Cover for a picking robot's base: front, control face, deck and rear. Datum: floor, robot's centre, y to the rear; mm.
- Rests at z 198.5 on cross members: M6 at x ±150, y ±165. Cabinet's M6 pass at ±233.5, ±165.
- Clears a chassis 508 wide, 652 long; side plates start at x ±256.5. Stay 25 off the floor.
- Front: 18 mm sensors at x ±75, ±220 and 76 x 12 lamps at ±148, all z 120; range sensor 30 x 9 at z 138; bumper at z 41, M4 at x ±70, ±210, lead at 242.
- Control face: 45°, centred y -310, z 177; three 22 mm devices 75 apart; name plate at x -172, M3 at 87 x 23.
- Deck: opening 258 x 208 at y -13, eight M4 on 316 x 226; plugs at y -215, x 0 (30 mm), 44, 84 (22 mm).
- Rear: opening 320 x 114 at z 127, four M4 on 346 x 90; 22 mm socket at x -212, z 150.
- Deck load 1,000 N. Splashes. 60 yearly.

Almost every neighbour needs a hole in a known place, so I make the four faces from one sheet: all openings are laser-cut in the flat, and three folds bring them into position. The sheet is steel DC01, 1.5 mm, powder coated against splashes. The side plates are welded to its open ends.

Outside it is 666 mm long, which leaves 5.5 mm at each end of the chassis. The deck's top lies at 200 mm, so its underside rests on the cross members, which take the 1,000 N. The lower edge stays 30 mm off the floor.

The control face is 65 mm high. Its three holes sit 6 mm below the middle and still keep 15 mm to the fold line, so folding does not pull them oval.

The M4 points get 5.4 mm holes for self-clinching nuts, since nobody can hold a loose nut behind a closed shell. Outline and windows have their edges broken by 0.3 mm for the hands that reach in. The round holes stay sharp, because the clinch nuts need a full edge. The 8 mm hole at x 242 is the exception: it has no nut, and a sharp edge there can chafe the bumper's lead, so it gets the same 0.3 mm break on both faces.

CAD program (build123d, mm):

```python
"""Shell."""

from collections import defaultdict
from build123d import *

CLEAR = {2.5: 2.9, 3: 3.4, 4: 4.5, 5: 5.5, 6: 6.6, 8: 9}
CLINCH = {4: (5.4, 7.9, 2), 6: (8.7, 11, 4)}  # self-clinching nuts: hole, body and height
EDGE_BREAK = 0.3  # on the cut edges of the large sheets that a hand meets
BASE_L, BASE_W, SKIRT, DECK, SLOPE, SHELL_T = 666, 516, 30, 200, 46, 1.5
CONTROL_X, CONTROL_DOWN, CONTROL_HOLE = 75, 6, 22.3  # IEC 60947-5-1 panel hole
SENSOR_X, SENSOR_Z, SENSOR_D = (-220, -75, 75, 220), 120, 18
LAMP_X = 148
LAMP_L = 76
LAMP_H = 12
RANGER_Z, RANGER_L, RANGER_H = 138, 30, 9
LABEL_HOLES = (87, 23)
BASE_LABEL_X = -172
BUMPER_Z = 41
BUMPER_SCREWS = (-210, -70, 70, 210)
CHARGE_X = -212
CHARGE_Z = 150
EDGE_LEAD_X = 242
POWER_D = 30
HATCH_Y = -13
HATCH_OPENING = (258, 208, 10)
HATCH_HOLES = (316, 226)
PLUG_Y = -215
PLUG_X = (0, 84, 44)
DOOR_Z = 127
DOOR_OPENING = (320, 114, 4)
DOOR_HOLES = (346, 90)
BOLT_Y, SHELL_SCREW_X = 165, 150
CAB_W = 500
PANEL_T = 1.5
SKIN_W = CAB_W - 2 * PANEL_T
TUBE = 30
FRAME_X = (SKIN_W - TUBE) / 2


def outline(corners, plane=Plane.XY):
    """A face through corners (x, y); a third number rounds that corner, or chamfers it if negative."""
    if sum(a[0] * b[1] - a[1] * b[0] for a, b in zip(corners, [*corners[1:], corners[0]])) < 0:
        corners = corners[::-1]
    with BuildSketch(plane) as sketch:
        Polygon(*[c[:2] for c in corners], align=None)
        for x, y, size in (c for c in corners if len(c) == 3):
            corner = sketch.vertices().sort_by_distance((x, y, 0))[0]
            fillet(corner, size) if size > 0 else chamfer(corner, -size)
    return sketch.sketch


def turned(*corners, mode=Mode.ADD):
    """Revolves a half section, given as (diameter, z), about Z."""
    revolve(outline([(c[0] / 2, *c[1:]) for c in corners], Plane.XZ), Axis.Z, mode=mode)


def bent(line, t, plane):
    """The section of a bent sheet: its thickness lies to the left of the line, and each inside radius is one thickness."""
    points = [Vector(*p) for p in line]
    ways = [(b - a).normalized() for a, b in zip(points, points[1:])]
    right, left = [], []
    for p, a, b in zip(points, [ways[0], *ways], [*ways, ways[-1]]):
        q, swing = p + Vector(-a.Y - b.Y, a.X + b.X) * (t / (1 + a.dot(b))), a.cross(b).Z
        radii = ((), ()) if abs(swing) < 1e-6 else ((2 * t,), (t,)) if swing > 0 else ((t,), (2 * t,))
        right.append((p.X, p.Y, *radii[0]))
        left.append((q.X, q.Y, *radii[1]))
    return outline(right + left[::-1], plane)


def drill(places, d, depth, sink=0, sunk=0, point=False):
    """Holes into -z of each place; sink is a countersink's diameter, which lies sunk below the surface."""
    mouth = [(sink + 2 * (sunk + 0.5), 0.5), (d, -sunk - (sink - d) / 2)] if sink else [(d, 0.5)]
    with BuildPart(mode=Mode.PRIVATE) as tool:
        turned((0, 0.5), *mouth, (d, -depth), (0, -depth - 0.3 * d * point))
    with Locations(*places):
        add(tool.part, mode=Mode.SUBTRACT)


def grid(at, dx, dy):
    return [at * Pos(x, y, 0) for x in sorted({-dx / 2, dx / 2}) for y in sorted({-dy / 2, dy / 2})]


def slots(places, length, width, depth):
    with BuildSketch(*places, mode=Mode.PRIVATE) as sketch:
        SlotOverall(length, width)
    for face in sketch.sketch.faces():
        extrude(face, depth, both=True, mode=Mode.SUBTRACT)


TO_FRONT = Rot(90, 0, 0)
TO_REAR = Rot(-90, 0, 0)
SIDES = (-1, 1)


def windows(places, size, depth):
    """Openings of (length, width, corner radius)."""
    with BuildSketch(*places, mode=Mode.PRIVATE) as sketch:
        RectangleRounded(*size)
    for face in sketch.sketch.faces():
        extrude(face, depth, both=True, mode=Mode.SUBTRACT)


def break_edges(sheet, t, size):
    """Chamfers the outline and the windows of a sheet on both faces. Round holes come after it, and stay sharp for their clinch nuts and screws."""
    normals = defaultdict(list)
    for face in sheet.faces():
        for edge in face.edges():
            normals[edge].append(face.normal_at(edge @ 0.5))
    if size:
        chamfer([edge for edge, (a, b) in normals.items() if abs(a.dot(b)) < 0.01 and abs(edge.length - t) > 0.01], size)


FRONT = Pos(0, -BASE_L / 2, 0) * TO_FRONT
PANEL = Pos(0, (SLOPE - BASE_L) / 2, DECK - SLOPE / 2) * Rot(45, 0, 0)
CONTROLS = [PANEL * Pos(k * CONTROL_X, -CONTROL_DOWN, 0) for k in (-1, 0, 1)]
SENSORS = [FRONT * Pos(x, SENSOR_Z, 0) for x in SENSOR_X]
LAMPS = [FRONT * Pos(s * LAMP_X, SENSOR_Z, 0) for s in SIDES]
RANGER, BASE_LABEL, BUMPER = FRONT * Pos(0, RANGER_Z, 0), PANEL * Pos(BASE_LABEL_X, 0, 0), FRONT * Pos(0, BUMPER_Z, 0)
REAR, RAIL_SCREWS = Pos(0, BASE_L / 2, 0) * TO_REAR, [BUMPER * Pos(x, 0, 0) for x in BUMPER_SCREWS]
CHARGE = Pos(CHARGE_X, 0, CHARGE_Z) * REAR
EDGE_LEAD = BUMPER * Pos(EDGE_LEAD_X, 0, 0)
DOOR_AT = Pos(0, 0, DOOR_Z) * REAR
POWER_PLUG, SIGNAL_PLUG, SAFETY_PLUG = [Pos(x, PLUG_Y, DECK) for x in PLUG_X]
HATCH_SCREWS = [Pos(i * HATCH_HOLES[0] / 2, HATCH_Y + k * HATCH_HOLES[1] / 2, DECK) for i in (-1, 0, 1) for k in (-1, 0, 1) if i or k]
DOOR_SCREWS = grid(DOOR_AT, *DOOR_HOLES)
CABINET_BOLTS, SHELL_SCREWS = grid(Pos(0, 0, DECK), 2 * FRAME_X, 2 * BOLT_Y), grid(Pos(0, 0, DECK), 2 * SHELL_SCREW_X, 2 * BOLT_Y)
SHELL_LINE = [(BASE_L / 2, SKIRT), (BASE_L / 2, DECK), (SLOPE - BASE_L / 2, DECK), (-BASE_L / 2, DECK - SLOPE), (-BASE_L / 2, SKIRT)]
edge = EDGE_BREAK

with BuildPart() as p:
    extrude(bent(SHELL_LINE, SHELL_T, Plane.YZ), BASE_W / 2 - SHELL_T, both=True)
    slots(LAMPS, LAMP_L, LAMP_H, 3)
    slots([RANGER], RANGER_L, RANGER_H, 3)
    windows([Pos(0, HATCH_Y, DECK)], HATCH_OPENING, 3)
    windows([DOOR_AT], DOOR_OPENING, 3)
    break_edges(p, SHELL_T, edge)
    drill([*CONTROLS, CHARGE], CONTROL_HOLE, 3)
    drill(SENSORS, SENSOR_D + 0.3, 3)
    drill(grid(BASE_LABEL, *LABEL_HOLES), CLEAR[3], 3)
    drill(RAIL_SCREWS + HATCH_SCREWS + DOOR_SCREWS, CLINCH[4][0], 3)
    drill([POWER_PLUG], POWER_D + 0.5, 3)
    drill([SIGNAL_PLUG, SAFETY_PLUG], CONTROL_HOLE, 3)
    drill([EDGE_LEAD], 8, 3)
    # The one round hole with broken edges: the bumper's lead runs through it bare
    chamfer([e for e in p.edges().filter_by(GeomType.CIRCLE) if (e @ 0.5 - EDGE_LEAD.position).length < 5], edge)
    drill(CABINET_BOLTS, 9, 3)
    drill(SHELL_SCREWS, CLEAR[6], 3)

result = p.part
```
